The upper and lower skins of a drone's wing meet at the leading edge. Something behind that seam has to join them.

Requirements:
- Wing section: four-digit aerofoil, chord 285 mm, 18.5% thick, 3.5% camber at 40% of the chord. The skins are 0.8 mm thick and follow it; both are bonded to this part.
- Spanwise, measured from the end of the root fitting: ribs at 120, 245, 388, 500, 610 and 722 mm, and the end rib's face at 779 mm. The six ribs stop short of the nose to suit the part and are bonded to it.
- The wing's torsion, 24 N m at worst, puts up to 1.4 N/mm of shear along the seam.
- The wing is light, and knocks on the leading edge are common.
- Same part left and right, 24 a year.

The seam needs a straight, light backing that glues well to thin skins, so I saw it from spruce with the grain along the span. It runs in one length of 778.8 mm between the root fitting and the end rib, in front of all six ribs.

The section is a six-sided polygon about 5 mm deep and 19 mm high. Its front and its two facets on each side follow the inside of the skins, with 0.1 mm for glue at the corners. Flat facets can be sawn, which a true aerofoil curve cannot, and the glue fills the slight hollow between them. The rear face is flat and upright, so the ribs butt square against it.

Each skin gets about 10 mm of glued width. The 1.4 N/mm of shear is then 0.14 MPa, very little for wood or epoxy. The solid wood also backs the seam against knocks.

The model, in FreeCAD:

```python
"""Nose strip. x runs forward and y up; z runs along the span, from the middle of the strip's length.

The Y values below count from the aircraft's middle, where the root fitting ends at 180.
"""

import math
import FreeCAD as App
import Part
from FreeCAD import Vector

GLUE = 0.1  # bond line
WING_FOIL = (0.185, 0.035)  # thickness and camber, as shares of the chord
WING_LE, WING_CHORD, WING_Z, WING_WALL = 85, 285, -6, 0.8
NACELLE_Y, NACELLE_W, NACELLE_GAP = 1010, 88, 3
PANEL_Y = 172
PANEL_END = NACELLE_Y - NACELLE_W / 2 - NACELLE_GAP
END_RIB_T = 4
NOSE_STRIP = 5.5
SPIGOT = 8
STRIP_YS = (PANEL_Y + SPIGOT + GLUE, PANEL_END - END_RIB_T - GLUE)


def plate(corners, thickness):
    """A flat piece, with its middle plane at z = 0."""
    points = [Vector(x, y, -thickness / 2) for x, y in corners]
    face = Part.Face(Part.makePolygon(points + points[:1]))
    return face.extrude(Vector(0, 0, thickness))


def foil_point(u, up, chord, foil, edge=1.2):
    """A point of a NACA four-digit section at u of the chord, whose trailing edge is 2 x edge thick."""
    thick, camber = foil
    half = 5 * thick * (0.2969 * math.sqrt(u) - 0.126 * u - 0.3516 * u ** 2 + 0.2843 * u ** 3 - 0.1036 * u ** 4)
    mean = camber * (1 - ((u - 0.4) / (0.4 if u < 0.4 else 0.6)) ** 2)
    return Vector(-u * chord, 0, (mean + up * half) * chord + up * edge * u)


def foil_curve(nose, chord, foil, up, wall=0.0, last=1.0, edge=1.2, count=14):
    """The upper or lower side from the nose to last of the chord, wall under the skin."""
    points = [Vector(-wall, 0, 0)]
    for k in range(1, count + 1):
        u = last * (k / count) ** 2
        way = foil_point(u + 1e-4, up, chord, foil, edge) - foil_point(u - 1e-4, up, chord, foil, edge)
        way.normalize()
        points.append(foil_point(u, up, chord, foil, edge) + Vector(-way.z, 0, way.x) * (up * wall))
    return [p + Vector(*nose) for p in points]


def nose_strip_corners():
    """Six corners (x, z) just inside the skins, from the upper rear one round the nose."""
    upper, lower = (foil_curve((WING_LE, 0, WING_Z), WING_CHORD, WING_FOIL, up, WING_WALL + GLUE, NOSE_STRIP / WING_CHORD, 0.5, 6) for up in (1, -1))
    corners = [(p.x, p.z) for p in (upper[6], upper[4], upper[1], lower[1], lower[4], lower[6])]
    rear = min(x for x, _ in corners)
    return [(rear, corners[0][1]), *corners[1:-1], (rear, corners[-1][1])]


result = plate(nose_strip_corners(), STRIP_YS[1] - STRIP_YS[0])
Part.show(result)
```
